This part closes the air end of a hollow suction bar. Positions are across from the bar's centre and up from its sole.

- The bar's end is 130 mm wide and 50 mm high. It has M5 threads at ±58 mm across, 7.5 and 41.5 mm up, and two slots 8 mm wide, open at the top, at ±45 mm.
- A 1 mm rubber gasket lies between.
- Compressed air at up to 6 bar enters a bore at 0 across, 28 up, through a G1/4 fitting with 7 mm of thread and a 16 mm hexagon. The part also keeps the ejector in that bore.
- Two more bores, at ±26 across and 28 up, need G1/4 ports that can be plugged.
- A vacuum switch with an M5 thread taps the chamber at 49 across, 21 up.
- The foam pad below reaches 11 mm past the bar.
- Three per gripper, so 900 a year.

Thread length sets the thickness, 11 mm. A recess 86 × 28 mm and 3 mm deep sinks the fittings and leaves 8 mm of G1/4 thread for their 7 mm. With the squeezed gasket behind it, the part stands less than 1 mm past the pad.

It is milled from 6061-T6. The threads are cut straight into the metal, and at 900 a year a casting die would be hard to repay. The outline follows the bar, with notches 9 mm wide at its two slots.

Four 5.5 mm holes have counterbores 5 mm deep, so the M5 heads lie flush with 6 mm of metal beneath. At 6 bar the air pushes on the 20 mm gasket opening with only about 190 N, which four screws hold easily. The M5 port for the switch goes straight through into the chamber.

The part in CadQuery (millimetres):

```python
"""End cap, laid on its gasket face: X runs across the bar, Y up from its sole (EJECTOR_Z too is a height along Y), and Z out of the bar's end."""

import cadquery as cq

CLEAR = {3: 3.4, 4: 4.5, 5: 5.5, 6: 6.6, 8: 9, 10: 11, 12: 13.5, 16: 17.5, 20: 22}
G14 = 13.157  # ISO 228 G1/4

EJECTOR_Z = 28
BAR_TUBES = (0, -26, 26)
BAR_PORTS = [(x, z) for x in (-58, 58) for z in (7.5, 41.5)]
END_CAP_T = 11
END_RECESS = 3
END_PORTS = [(x, EJECTOR_Z) for x in BAR_TUBES]
VACUUM_PORT = (49, 21)

# Rim
cap = (
    cq.Workplane("XY")
    .box(130, 50, END_CAP_T, centered=(True, False, False))
    .edges("|Z and >Y")
    .chamfer(4)
    .edges("|Z")
    .fillet(1)
)

# Notches in the top edge
notches = (
    cq.Workplane("XY")
    .pushPoints([(-45, 45), (45, 45)])
    .rect(9, 10)
    .extrude(END_CAP_T)
)
cap = (
    cap.cut(notches)
    .edges("|Z")
    .filter(lambda e: 40 < abs(e.Center().x) < 50 and e.Center().y > 49.9)
    .fillet(0.5)
    .edges("|Z")
    .filter(lambda e: 40 < abs(e.Center().x) < 50 and 39.9 < e.Center().y < 40.1)
    .fillet(3.5)
)

# Recess
recess = (
    cq.Workplane("XY", origin=(0, EJECTOR_Z, END_CAP_T - END_RECESS))
    .rect(86, 28)
    .extrude(END_RECESS)
    .edges("|Z")
    .fillet(13)
)
cap = cap.cut(recess)

# Counterbored screw holes, ports and vacuum port
result = (
    cap.faces(">Z")
    .workplane(origin=(0, 0, END_CAP_T))
    .pushPoints(BAR_PORTS)
    .cboreHole(CLEAR[5], 9.5, 5)
    .faces(">Z")
    .workplane(origin=(0, 0, END_CAP_T))
    .pushPoints(END_PORTS)
    .hole(G14)
    .faces(">Z")
    .workplane(origin=(0, 0, END_CAP_T))
    .pushPoints([VACUUM_PORT])
    .hole(5)
)
```
